- Spreads heat from a motor-driver chip into still air: about 0.1 W, with no more than 20 K rise at its surface.
- Chip top: 3.9 × 4.9 mm, its centre being the datum. A flat frame, 13 × 9 mm outside with a 7 × 6 mm window, surrounds the chip at the same height and can share the support.
- Room along the board: a screw's washer starts 7.5 mm to one side, soldered wires about 9 mm to the other.
- Room across the board: another board's edge is 5.1 mm behind. Nothing limits the height.
- Fingers may knock it. Five needed each year.

The sink is a skived copper block: the fins are shaved up from solid, so there is no joint between fin and root. At 0.1 W aluminium would run just as cool; the surface decides, not the metal.

Five fins, 1 mm thick and 8 mm high at 3 mm pitch, stand on a 2 mm root. Together they have about 10 cm² of surface. At 10 W/m²K that gives a rise of about 10 K. If the narrow gaps between fins did nothing, the outer faces alone, 3.6 cm², would let it rise by 28 K, which is too much. To stay within 20 K it needs 5 cm², so the gaps, with 6.5 cm² of surface, must work at least 22% as well as open faces. They are 2 mm wide and open at the top and both ends, but that share is not proven: measure the rise at 0.1 W on the first sink.

The footprint is 13 × 9 mm, the same as the frame around the chip. The sink therefore rests on the frame's full outline and can't rock on the small chip when it is knocked. It also leaves 1 mm to the washer and 0.6 mm to the board behind. Thermal adhesive holds it, and at about 5 g it puts little weight on the joint.

The part in FreeCAD (millimetres):

```python
"""Front sink."""

import FreeCAD as App
import Part
from FreeCAD import Vector

COPPER_ROOT, COPPER_FIN, COPPER_FIN_H, COPPER_FINS = 2, 1, 8, 5
FRONT_SINK = (3, 9)


def copper_sink(pitch, length):
    width = pitch * (COPPER_FINS - 1) + COPPER_FIN
    root = Part.makeBox(width, length, COPPER_ROOT, Vector(-width / 2, -length / 2, 0))
    fins = [
        Part.makeBox(
            COPPER_FIN,
            length,
            COPPER_FIN_H,
            Vector(-width / 2 + i * pitch, -length / 2, COPPER_ROOT),
        )
        for i in range(COPPER_FINS)
    ]
    return root.multiFuse(fins).removeSplitter()


result = copper_sink(*FRONT_SINK)
Part.show(result)
```
